The last gear of a small robot's wheel drive turns the output shaft and sees 0.17 N m when a child twists the wheel. Forward from the gearbox's rear face, another gear's end (2.35 mm across) lies at 6.0 mm and the output bush's flange at 7.95; the shaft between them has a plain guide of 1.99 mm from 6.1 to 6.6, then a straight knurl 2.03 over its crests up to a 2.97 mm shoulder at 7.9. It is driven at 3.8:1 by a 10-tooth pinion, module 0.15, 20°, shift +0.45, 1.9 over the tips, 3.6 mm away and in reach from 5.9 to 8.15. We can't cut such teeth ourselves and need 200,000 a year.

At 0.17 N m the teeth carry 170/2.85 = 60 N, so I use nearly all the room between the neighbours: a face 1.8 mm wide. That gives 60/(1.8 × 0.15) = 222 MPa, about 750 MPa at the root with a form factor near 3.4, since the teeth are long, thinned by their negative shift and may be loaded at the tip. Case-hardened steel stands that in occasional stalls, not in steady running.

The gear has 38 teeth. Its profile shift of −0.45 cancels the pinion's, which keeps the centres at 3.6 mm, and the teeth are long, 5.92 mm over the tips, for more overlap from tooth to tooth.

It is metal injection moulded. The 2 mm bore slides over the guide first and so sits straight before the knurl bites. The gate's well, 0.8 mm across, lies 1.75 mm from the centre, outside the face that the neighbouring gear can touch.

The part in FreeCAD (millimetres):

```python
"""Output gear. z = 0 is its back, 6.1 mm forward of the gearbox's rear face; z points forward."""

from math import acos, cos, degrees, pi, radians, sin, tan
import FreeCAD as App
import Part
from FreeCAD import Vector

EDGE = 0.1
MODULE = 0.15
PRESSURE_ANGLE = 20
BACKLASH = 0.015
KNURL_D = 2
# bore, then its ring of teeth: count, profile shift, tip diameter, diameter at which the root's round begins, from, to
OUTPUT_GEAR = (KNURL_D, (38, -0.45, 5.92, 5.39, 6.1, 7.9))
WELL_D, WELL_DEPTH, WELL_AT = 0.8, 0.15, 1.75  # a well in each wheel's back sinks the gate's scar


def polar(r, angle):
    return Vector(r * cos(radians(angle)), r * sin(radians(angle)), 0)


def tangent_arc(start, end, tangent):
    """Arc from start to end that leaves start along the unit vector tangent."""
    chord = end - start
    along = Vector(chord).normalize()
    middle = start + (tangent + along) * (chord.Length / 2 / (1 + tangent.dot(along)))
    return Part.Arc(start, middle, end).toShape()


def gear_outline(teeth, shift, tip_d, foot_d):
    """Involute teeth with round roots, one of them on +x."""
    alpha = radians(PRESSURE_ANGLE)
    pitch_r, tip, foot = MODULE * teeth / 2, tip_d / 2, foot_d / 2
    base, thick = pitch_r * cos(alpha), MODULE * (pi / 2 + 2 * shift * tan(alpha)) - BACKLASH / 2

    def half_angle(r):
        roll = acos(min(base / r, 1))
        return degrees(thick / (2 * pitch_r) + tan(alpha) - alpha - tan(roll) + roll)

    edges = []
    for k in range(teeth):
        middle = 360 * k / teeth
        up, down = ([polar(r, middle + side * half_angle(r)) for r in (foot, (foot + tip) / 2, tip)] for side in (-1, 1))
        edges.append(Part.Arc(*up).toShape())
        edges.append(Part.Arc(up[-1], polar(tip, middle), down[-1]).toShape())
        flank = Part.Arc(*down[::-1]).toShape()
        edges.append(flank)
        next_foot = polar(foot, middle + 360 / teeth - half_angle(foot))
        edges.append(tangent_arc(down[0], next_foot, flank.tangentAt(flank.LastParameter)))
    return Part.Face(Part.Wire(edges))


bore, (*teeth, start, end) = OUTPUT_GEAR
width = end - start

gear = gear_outline(*teeth).extrude(Vector(0, 0, width))
gear = gear.cut(Part.makeCylinder(bore / 2, width + 2, Vector(0, 0, -1)))
# the bore's rims are the only closed edges
gear = gear.makeChamfer(EDGE, [e for e in gear.Edges if e.isClosed()])
gear = gear.cut(Part.makeCylinder(WELL_D / 2, WELL_DEPTH, Vector(WELL_AT, 0, 0)))

result = gear
Part.show(result)
```
